This piece sits under the armour wires of a cable inside a gland. It clamps them against an outer ring, and passes the nut's thrust on to a rubber seal. Zero is its face toward the enclosure.

- Body: slides in a 24 mm bore and lands on a 45° internal cone that narrows to 20.3 mm.
- Seal: 20 mm outside; its end needs confining at the front, together with a loose 1.2 mm disc.
- Cable: inner sheath up to 14 mm passes through.
- Ring: with no wires its front face rests on this piece at 4 mm. Its bore is 22.3 mm to 5.3 mm, then tapers 20° a side to 18 mm at 11.2 mm.
- Wires: 0.9 to 1.25 mm, gripped between the two.

Thrust reaches 4.1 kN. The wires are earthed through these parts, outdoors. Make 10,000 a year.

The nose tapers 20° a side to match the ring, from 19.6 mm down to 16.7 mm over the last 4 mm of a 12 mm length. That leaves 0.35 mm between the tapers with no wire, so both wire sizes are gripped. The straight shank ahead of it leaves room for 1.25 mm wire inside the ring's 22.3 mm bore.

A 23.8 mm flange guides the piece, with a 0.5 mm chamfer to land on the stop. Its 2.5 mm recess takes the disc and 1.3 mm of seal. At 4 mm thick the flange keeps a 1.5 mm floor: 4.1 kN / (π × 20.3 × 1.5) = 43 MPa in shear. Edges that touch rubber are rounded 0.5 mm.

The 14.3 mm bore clears the sheath and leaves the nose tip a land of 0.9 mm, not a knife edge. Leaded brass C360, nickel plated, earths the wires and is turned and parted from round bar.

CAD program (CadQuery, mm):

```python
"""Armour cone."""

from math import radians, tan
import cadquery as cq

CHAMFER = 0.5
EDGE = 0.3
POCKET_D = 20.3  # holds each end of the seal, in body and cone
RUBBER_R = 0.5  # edges round which the seal flows
GUIDE_D = 24
TAPER = tan(radians(20))
SLIDE_D = GUIDE_D - 0.2  # the flange slides in the body
CONE_L, CONE_BORE = 12, 14.3
RECESS_L, CONE_FLANGE_T = 2.5, 4  # deep enough for disc and seal, and thick enough for the thrust on the stop
SHANK_D, SHANK_Z = 19.6, 8
NOSE_D = SHANK_D - 2 * (CONE_L - SHANK_Z) * TAPER


def half(*corners):
    """Corners (diameter, z) as points of a half section."""
    return [(d / 2, z) for d, z in corners]


def circles(part, *corners):
    """The round edges of a turned part at these corners (diameter, z)."""
    return part.edges("%CIRCLE").filter(
        lambda edge: any(abs(edge.radius() - d / 2) + abs(edge.arcCenter().z - z) < 0.001
                         for d, z in corners))


cone = (
    cq.Workplane("XZ")  # flange, shank and nose
    .polyline(half((0, 0), (SLIDE_D, 0), (SLIDE_D, CONE_FLANGE_T), (SHANK_D, CONE_FLANGE_T),
                   (SHANK_D, SHANK_Z), (NOSE_D, CONE_L), (0, CONE_L)))
    .close()
    .revolve(360, (0, 0, 0), (0, 1, 0))
    .faces("<Z").workplane(origin=(0, 0, 0))  # cable bore, and the recess that confines the seal's end
    .cboreHole(CONE_BORE, POCKET_D, RECESS_L)
)
cone = circles(cone, (SLIDE_D, 0)).chamfer(CHAMFER)  # lands on the body's stop
cone = circles(cone, (CONE_BORE, CONE_L)).chamfer(EDGE)
cone = circles(cone, (POCKET_D, 0), (CONE_BORE, RECESS_L)).fillet(RUBBER_R)

result = cone
```
